This wheel turns a spraying helicopter's mast at about 1,300 rpm. Its pinion has 14 teeth of module 2.5, 20 degrees, with a profile shift of +0.3, and stands 99.5 mm from the mast's axis. Taking the underside of the mast hub's flange as datum, the pinion's teeth run from 9 mm below to 5 mm above it. The flange is 49 mm across, with a 26 mm spigot reaching 8 mm down and six M4 threads on a 19 mm radius. At full power, 5.5 kW from a two-stroke twin, the mast takes 40.6 N m in pulses. The mesh is open to dust and heat. For service, wheel and hub leave sideways through a window 169.5 mm wide. Yearly need: 120.

The centre distance and the shifted pinion call for 65 teeth, 167.5 mm over the tips, which just pass the window. The tooth force is 40.6 / 0.08125 = 500 N. On a 12 mm face that is about 39 MPa by Lewis, which is little for steel even when tripled for pulses and speed. Flank pressure decides the material: 42CrMo4, hobbed and then nitrided. Nitriding moves it so little that only the bore is ground afterwards.

The face sits 1 mm inside the pinion's at each side. Weight comes out of the middle: a 4 mm web, cut to six spokes 8 mm wide with 6.5 mm root radii. At 1.5 times full torque, a spoke taken as a cantilever sees about 135 MPa. The rim keeps 6.9 mm under the teeth.

The 26 mm bore centres the wheel on the spigot, and six 4.5 mm holes take the hub's screws. Paint guards the rest, but stays off the teeth and seats.

CAD program (build123d, mm):

```python
"""Main gear, drawn up from its lower face, which lies 8 mm below the underside of the hub's flange. Nitrided; its teeth are left unpainted, and run in a tacky MoS2 open-gear grease."""

import math
from build123d import *

EDGE = 0.5  # chamfer of the bore's lead-in and of the rim's inner edges
CLEAR = {3: 3.4, 4: 4.5, 5: 5.5, 6: 6.6, 8: 9}  # ISO 273 clearance holes
SHOULDER_ROOT = 0.5
MODULE = 2.5
GEAR_TEETH = 65
BACKLASH = 0.1  # off the thickness of this wheel's teeth, and as much off the pinion's
GEAR_W = 12
GEAR_WEB = 4
GEAR_RIM, GEAR_RECESS = 142.5, (GEAR_W - GEAR_WEB) / 2
SPOKES, SPOKE_W, SPOKE_ENDS, SPOKE_ROOT_R = 6, 8, (24, 70), 6.5  # SPOKE_ENDS: the radii between which they stand free
GEAR_SPIGOT = 26
GEAR_BOLT_R = 19
GEAR_BOLTS = 6


def sin(degrees):
    return math.sin(math.radians(degrees))


def cos(degrees):
    return math.cos(math.radians(degrees))


def polar(radius, degrees):
    return radius * cos(degrees), radius * sin(degrees)


UNDER_Z = (Align.CENTER, Align.CENTER, Align.MAX)


def outline(corners, plane=Plane.XY):
    """A sketch through corners (x, y) or (x, y, radius)."""
    points = [c[:2] for c in corners]
    if sum(a[0] * b[1] - a[1] * b[0] for a, b in zip(points, points[1:] + points[:1])) < 0:
        points.reverse()
    with BuildSketch(plane) as sketch:
        Polygon(*points, align=None)
        for x, y, radius in (c for c in corners if len(c) > 2 and c[2]):
            fillet(sketch.vertices().sort_by_distance((x, y, 0))[0], radius)
    return sketch.sketch


def half_section(corners, plane=Plane.XZ):
    """A sketch to revolve, through corners (radius, height) or (radius, height, chamfer)."""
    points = []
    for before, here, after in zip(corners[-1:] + corners, corners, corners[1:] + corners[:1]):
        corner = Vector(here[:2])
        points += [tuple(corner + (Vector(to[:2]) - corner).normalized() * here[2])[:2] for to in (before, after)] if len(here) > 2 else [here]
    return outline(points, plane)


def bore(diameter, depth):
    Cylinder(diameter / 2, depth, align=UNDER_Z, mode=Mode.SUBTRACT)


def seat(diameter, depth):
    """A bore with its lead-in."""
    bore(diameter, depth)
    Cone(diameter / 2, diameter / 2 + EDGE, EDGE, align=UNDER_Z, mode=Mode.SUBTRACT)


def gear_teeth(module, teeth, plane=Plane.XY, backlash=BACKLASH, shift=0):
    """An involute spur gear of 20 degrees, with a tooth on +X."""
    pitch = module * teeth / 2
    base, root, tip = pitch * cos(20), pitch + (shift - 1.25) * module, pitch + (shift + 1) * module
    involute = lambda r: math.degrees(math.tan(a := math.acos(min(base / r, 1))) - a)
    half = lambda r: math.degrees(((math.pi + 4 * shift * sin(20) / cos(20)) * module - 2 * backlash) / (4 * pitch)) + involute(pitch) - involute(r)
    low = max(base, root + 0.35 * module)
    flank = [(r, half(r)) for r in (low, (low + tip) / 2, tip)]
    flare = math.degrees(0.25 * module / root)
    foot = half(low) + flare
    blend = [(root, foot), (root + 0.35 * (low - root), half(low) + flare / 4), flank[0]]
    edges = []
    for turn in (360 * k / teeth for k in range(teeth)):
        edges += [Edge.make_three_point_arc(*[polar(r, turn - a) for r, a in arc]) for arc in (blend, flank)]
        edges += [Edge.make_line(polar(tip, turn - half(tip)), polar(tip, turn + half(tip)))]
        edges += [Edge.make_three_point_arc(*[polar(r, turn + a) for r, a in arc[::-1]]) for arc in (flank, blend)]
        edges += [Edge.make_line(polar(root, turn + foot), polar(root, turn + 360 / teeth - foot))]
    with BuildSketch(plane) as gear:
        add(Face(Wire(edges)))
    return gear.sketch


def main_gear_section(eye, outside):
    rim, top = GEAR_RIM / 2, GEAR_RECESS + GEAR_WEB
    return half_section([(eye, GEAR_RECESS), (rim, GEAR_RECESS, SHOULDER_ROOT), (rim, 0, EDGE), (outside, 0), (outside, GEAR_W), (rim, GEAR_W, EDGE), (rim, top, SHOULDER_ROOT), (eye, top, EDGE)])


with BuildPart() as gear:
    with BuildSketch():
        add(gear_teeth(MODULE, GEAR_TEETH))
        Circle(GEAR_RIM / 2 + 1, mode=Mode.SUBTRACT)
    extrude(amount=GEAR_W)
    revolve(main_gear_section(GEAR_SPIGOT / 2, GEAR_RIM / 2 + 2), Axis.Z)
    with BuildSketch() as windows:
        Circle(SPOKE_ENDS[1])
        Circle(SPOKE_ENDS[0], mode=Mode.SUBTRACT)
        with PolarLocations(GEAR_RIM / 4, SPOKES):
            Rectangle(GEAR_RIM / 2, SPOKE_W, mode=Mode.SUBTRACT)
        fillet(windows.vertices(), SPOKE_ROOT_R)
    extrude(amount=GEAR_W, mode=Mode.SUBTRACT)
    with Locations((0, 0, GEAR_RECESS + GEAR_WEB)):
        seat(GEAR_SPIGOT, GEAR_WEB)
        with PolarLocations(GEAR_BOLT_R, GEAR_BOLTS):
            bore(CLEAR[4], GEAR_WEB)

result = gear.part
```
